- Job: the last gear of a robot's hip pitch or knee drive. Three planets turn it, and it turns the output flange.
- Datum: the drive's axis and the housing's front face; z runs into the drive.
- Planets: 18 teeth, module 1.25, 20°, on a 30 mm radius, with teeth from z = 4 to 17.
- Output bearing: inner race 100 mm bore, from z = 0 to 8. The ring must locate it and help to clamp it.
- Output flange: bears on the race's front. Its spigot, 82.5 to 100 mm across, reaches z = 1.8.
- Fixed ring: a 110 mm bore surrounds the space from z = 8 to 17, and its toothed face starts at z = 17.
- Load: 320 N·m peak, both ways, with shocks from running.
- Runs in grease.
- 16 a year.

The planets fix the teeth: (30 + 11.25) × 2 / 1.25 = 66. Each planet pushes with 320 / (3 × 0.04125) = 2.6 kN on 12.5 mm of face, about 207 N/mm, and the load reverses. That calls for case-hardened 16MnCr5. The ring is turned, drilled, tapped and broached right through, then hardened with its threads and dowel holes masked, as a carburised M4 thread is brittle. Last, the bearing seat is ground and the dowel holes are reamed to size with carbide, since hardening warps them and the dowels have only 0.02 mm of play.

The seat is 100 mm across and runs from z = 2 to a 105 mm shoulder at z = 8. Seat and flange spigot together are 0.2 mm shorter than the race, so the screws clamp the race and not the ring. The back ends at z = 16.5, 0.5 mm short of the fixed ring.

Between the tooth roots (85.6 mm) and the seat there is a 7.2 mm wall. Twelve M4 threads and four 4 mm dowel holes sit in its middle, on a 46.4 mm radius. The dowels can carry the torque alone: 320 / (4 × 0.0464) = 1.7 kN each. Tooth tips are 0.8 module high, which leaves 0.56 mm over the planets' roots.

CAD program (build123d, mm):

```python
"""Large output ring gear."""

import math
from types import SimpleNamespace
from build123d import *

TIGHT = 0.02  # comes off the hole of a pressed pin, and goes on the hole that it slides into
LEAD = 0.5  # lead-in chamfer
SUN, WHEEL = 24, 24  # teeth of the sun and of a planet's large step
FIXED_RING = SUN + 2 * WHEEL
BACKLASH = 0.06
RING_ADDENDUM = 0.8  # modules; shortened, to clear the planets' roots
ROLLER_W = 8  # width of the crossed-roller bearings
FLANGE_SPIGOT = 2


def drive_size(name, stack, module, pinion, faces, stage=None, **sizes):
    """One size of drive, with the stations along its axis.

    kit: the size whose bearing, flange, seal and carrier lid it takes; stage: the name of its pinions and output ring, if these are its own;
    spline: diameter of the planet wheel's seat, and number of flutes.
    """
    step = 4 + faces[0]
    end = step + faces[1]
    ring = SUN + WHEEL + pinion
    ratio = round((1 + FIXED_RING / SUN) / (1 - FIXED_RING * pinion / (ring * WHEEL)), 1)  # 22 with a pinion of 18 teeth, 26.8 with 19
    return SimpleNamespace(name=name, stage=stage or name, module=module, pinion=pinion, ring=ring, ratio=ratio, orbit=module * (SUN + WHEEL) / 2, start=4, step=step, end=end,
                           stack=(end + 8, end + 8 + stack), length=end + stack + 14, **sizes)


LARGE_KIT = dict(kit="Large", module=1.25, roller=(100, 116), stator=(110, 132), seal=(75, 85), body_d=138, rib_circle=71, rib_blend=7.5,
                 retainer_d=131, retainer_circle=61.2, flange_t=9, ring_screw=4, ring_circle=46.4,
                 out_screw=6, out_circle=34, out_count=8, out_dowels=(45, 135, 225, 315), pilot_d=20)
LARGE = drive_size("Large", 16, pinion=18, faces=(13, 10), pin=32, spline=(19, 12), rated=110, peak=320, speed=600, amps=20, **LARGE_KIT)
RING_SCREWS = 12
FLANGE_DOWEL_REACH = 7  # behind the flange, into the output ring


def polar(radius, angle, centre=(0, 0)):
    return centre[0] + radius * math.cos(math.radians(angle)), centre[1] + radius * math.sin(math.radians(angle))


def ring_of(radius, count, start=0, centre=(0, 0)):
    return [polar(radius, start + 360 * k / count, centre) for k in range(count)]


def facing(point, way):
    """A place on a face, with z pointing out of the metal."""
    return Location(Plane(origin=point, z_dir=way))


def on_z(z, points, way=1):
    return [facing((x, y, z), (0, 0, way)) for x, y in points]


def half_section(points):
    """Sketch for a revolve about z, from (diameter, z) or (diameter, z, chamfer)."""
    with BuildSketch(mode=Mode.PRIVATE) as section:
        Polygon(*[(p[0] / 2, p[1]) for p in points], align=None)
        for d, z, size in (p for p in points if len(p) == 3):
            chamfer(section.vertices().sort_by_distance((d / 2, z, 0))[0], size)
    return Plane.XZ * section.sketch


def drilled(places, profile):
    """Cuts a round hole at each place; profile: (diameter, depth) from the mouth inward."""
    with BuildPart(mode=Mode.PRIVATE) as tool:
        revolve(half_section([(0, 0), *[(d, -depth) for d, depth in profile], (0, -profile[-1][1])]))
    with Locations(*places):
        add(tool.part, mode=Mode.SUBTRACT)


def plain_holes(places, d, depth):
    drilled(places, [(d, 0), (d, depth)])


def tapped_holes(places, size, depth):
    plain_holes(places, size, depth)


def gear_outline(module, teeth, tip, root, thinning):
    """Involute teeth of 20 degrees, one of them on +x; tip and root are in modules from the pitch circle."""
    pitch_r = module * teeth / 2
    base_r, tip_r, root_r = pitch_r * math.cos(math.radians(20)), pitch_r + tip * module, pitch_r - root * module
    roll = lambda r: math.tan(math.acos(base_r / r)) - math.acos(base_r / r)
    half = lambda r: math.degrees((math.pi * module / 2 - thinning) / (2 * pitch_r) + roll(pitch_r) - roll(max(r, base_r)))
    foot_r, edges = max(base_r, root_r), []
    for k in range(teeth):
        point = lambda r, side, tooth=k: polar(r, 360 * tooth / teeth + side * half(r))
        for side in (-1, 1):
            edges.append(Edge.make_three_point_arc(*(point(r, side) for r in (foot_r, (foot_r + tip_r) / 2, tip_r))))
            if root_r < foot_r:
                edges.append(Edge.make_line(point(root_r, side), point(foot_r, side)))
        edges.append(Edge.make_line(point(tip_r, -1), point(tip_r, 1)))
        edges.append(Edge.make_line(point(root_r, 1), point(root_r, -1, k + 1)))
    face = Face(Wire(edges))
    return face if face.normal_at().Z > 0 else -face


def inner_teeth(size, teeth):
    """The broach's section: what it takes out of a ring gear."""
    return gear_outline(size.module, teeth, 1.25, RING_ADDENDUM, -BACKLASH)


def flange_dowels(size):
    return ring_of(size.ring_circle, 4, 180 / RING_SCREWS)


size = LARGE

seat, back = size.roller[0], size.step - 0.5
with BuildPart() as ring:
    revolve(half_section([(0, FLANGE_SPIGOT), (seat, FLANGE_SPIGOT, 0.3), (seat, ROLLER_W), (seat + 5, ROLLER_W), (seat + 5, back, LEAD), (0, back)]))
    extrude(inner_teeth(size, size.ring), back, mode=Mode.SUBTRACT)
    tapped_holes(on_z(FLANGE_SPIGOT, ring_of(size.ring_circle, RING_SCREWS), -1), size.ring_screw, back - FLANGE_SPIGOT)
    plain_holes(on_z(FLANGE_SPIGOT, flange_dowels(size), -1), size.ring_screw + TIGHT, FLANGE_DOWEL_REACH - FLANGE_SPIGOT + 0.6)

result = ring.part
```
